- One of two single-column legs under a narrow belt conveyor.
- It stands on the middle of an aluminium foot plate, 220 x 160 x 10, on the floor. The plate's 160 mm side lies across the belt, and it has four 13 mm holes for floor anchors.
- It carries an aluminium conveyor bed 100 mm wide, whose underside is 665 mm above the floor. The belt is at 750.
- The legs are 1756 mm apart.
- Worst load: someone falls against the belt's edge with 300 N sideways, all on one leg.
- Hirers fix their own sensors and brackets to it, at heights nobody can foresee.
- Self-adhesive cable clips, 19 mm square, go on its rear face.
- Dry indoor floor, frequent moves; 200 a year.

Brackets at unknown heights need a fixing along the whole length, so the leg is cut from slotted aluminium profile. Plain tube would be drilled anew by each hirer.

The section is 80 x 80 in 6063-T6, with two slots in every face, 8 mm wide at the mouth. Between them lies a flat strip 32 mm wide, enough for the 19 mm cable clips. The middle is a 54 mm square hollow, and the leg weighs about 4.6 kg.

Foot plate and bed set the length: 665 - 10 = 655 mm, sawn square at both ends. It is welded to both, as all three are aluminium.

A 300 N shove at the belt acts 740 mm above the foot plate. With a section modulus of about 49,000 mm³ that is 4.5 MPa, low enough even beside a weld, where the alloy loses much of its strength. The foot plate must be anchored at every site: loose, it reaches only 80 mm to the side, and it would take a weight of 300 x 750 / 80 = 2800 N on it to keep the same shove from tipping the conveyor.

The part in CadQuery (millimetres):

```python
"""Conveyor leg. z = 0 is its lower end, on top of the foot plate and 10 above the floor."""

import cadquery as cq

CONVEYOR_UNDER = 665
CONVEYOR_LEG = (80, 54)
LEG_FOOT = (220, 160, 10)
LEG_SLOTS, LEG_SLOT = (-20, 20), ((4, 0), (4, 4.5), (7, 4.5), (7, 10))  # half width and depth of each corner


def leg_slots(length):
    """The two 8 mm T-slots in the -y face of the profile."""
    half = CONVEYOR_LEG[0] / 2
    slots = cq.Workplane("XY")
    for at in LEG_SLOTS:
        left = [(at - u, deep - half) for u, deep in LEG_SLOT]
        right = [(at + u, deep - half) for u, deep in reversed(LEG_SLOT)]
        slots = slots.polyline(left + right).close()
    return slots.extrude(length)


length = CONVEYOR_UNDER - LEG_FOOT[2]
leg = (
    cq.Workplane("XY")
    .rect(CONVEYOR_LEG[0], CONVEYOR_LEG[0])
    .rect(CONVEYOR_LEG[1], CONVEYOR_LEG[1])
    .extrude(length)
)

slots = leg_slots(length)
for angle in (0, 90, 180, 270):
    leg = leg.cut(slots.rotate((0, 0, 0), (0, 0, 1), angle))

result = leg
```
